One end of a robot vacuum's brush roller needs a piece that closes the hollow core and takes the drive. Measure from the core's end face. The core is ABS, 22 mm outside, with a bore of 14.0 mm at the mouth that narrows by 0.6 degrees per side. A TPU sleeve, 24.6 mm outside, covers it up to 2 mm from that face. The drive gear has a 5.15 mm square socket on the same axis; its mouth is 5.5 mm out from the face and its floor 9.4 mm out.

The owner pulls the roller out of this socket to clean it, so that joint must slide freely. The other joint is permanent. The roller turns at 1,100 rpm and can jam at 0.21 N m, among dust, hair and some damp. Quantity: 300,000 a year.

The jam torque passes through a small square, so I want a stiff, strong plastic: PA6-GF30, moulded in one piece. The square is 5 mm, 0.15 mm under its socket, and ends 9.2 mm from the core, which gives 3.7 mm of engagement. In torsion it sees about 210 / (0.208 x 5³) = 8 MPa. A tapered core pin of 2.2 mm runs up its middle to thin the section and costs little strength.

In the core, a hollow spigot 8 mm long follows the bore's taper with about 0.06 mm per side for adhesive. The glue carries 210 / 7 = 30 N on some 325 mm², only 0.1 MPa, so no key is needed. A 1.6 mm flange stops the plug on the core's end and closes it against dust. The mould parts under this flange.

The model, in build123d:

```python
"""Drive plug."""

import math
from build123d import *

DRAFT = 0.6  # degrees, on every moulded wall that names no other
CORE_D = 22
CORE_WALL = 4


def slope(height, draft=DRAFT):
    return height * math.tan(math.radians(draft))


def outline(*corners):
    """A polygon; a third number at a corner is its radius."""
    area = sum(a[0] * b[1] - b[0] * a[1] for a, b in zip(corners, corners[1:] + corners[:1]))
    with BuildSketch() as sketch:
        Polygon(*[c[:2] for c in corners[::1 if area > 0 else -1]], align=None)
        for x, y, radius in (c for c in corners if len(c) > 2 and c[2]):
            fillet(sketch.vertices().sort_by_distance((x, y, 0))[0], radius)
    return sketch.sketch


def rect(x0, x1, y0, y1, r=0):
    return outline((x0, y0, r), (x1, y0, r), (x1, y1, r), (x0, y1, r))


def oblong(length, width, x=0, y=0, r=0):
    return rect(x - length / 2, x + length / 2, y - width / 2, y + width / 2, r)


def prism(sketch, z0, z1, draft=DRAFT):
    """The sketch at z0, extruded to z1 and narrowing on the way by its draft."""
    face = sketch.face()
    solid = extrude(face if face.normal_at().Z > 0 else -face, abs(z1 - z0), taper=draft, mode=Mode.PRIVATE).solid()
    return Pos(0, 0, z0) * (solid if z1 > z0 else solid.mirror(Plane.XY))


def peg(d, z0, z1, x=0, y=0, draft=0):
    """A round feature from its root z0 to its tip z1, d across at the tip."""
    plane, high = Plane((x, y, z0), z_dir=(0, 0, z1 - z0)), abs(z1 - z0)
    return Solid.make_cone(d / 2 + slope(high, draft), d / 2, high, plane) if draft else Solid.make_cylinder(d / 2, high, plane)


def turned(*corners):
    """A section of (radius, z) corners, revolved about z."""
    return revolve(Plane.XZ * outline(*corners), Axis.Z, mode=Mode.PRIVATE).solid()


SQUARE = 5
SLEEVE_D = CORE_D + 2.6


def roller_plug():
    """Closes one end of the core, which lies toward -z."""
    bore = CORE_D / 2 - CORE_WALL
    return turned((0, 1.6), (SLEEVE_D / 2 + 0.6, 1.6), (SLEEVE_D / 2 + 0.6, 0), (bore - 0.06, 0), (bore - 0.14, -7.4), (bore - 0.5, -8), (bore - 1.6, -8), (bore - 1.8, -0.2), (0, -0.2))


with BuildPart() as plug:
    add([roller_plug(), prism(oblong(SQUARE, SQUARE, r=0.5), 1, 9.2, 0)])
    add(peg(2.2, -1, 7.5, draft=1), mode=Mode.SUBTRACT)

result = plug.part
```
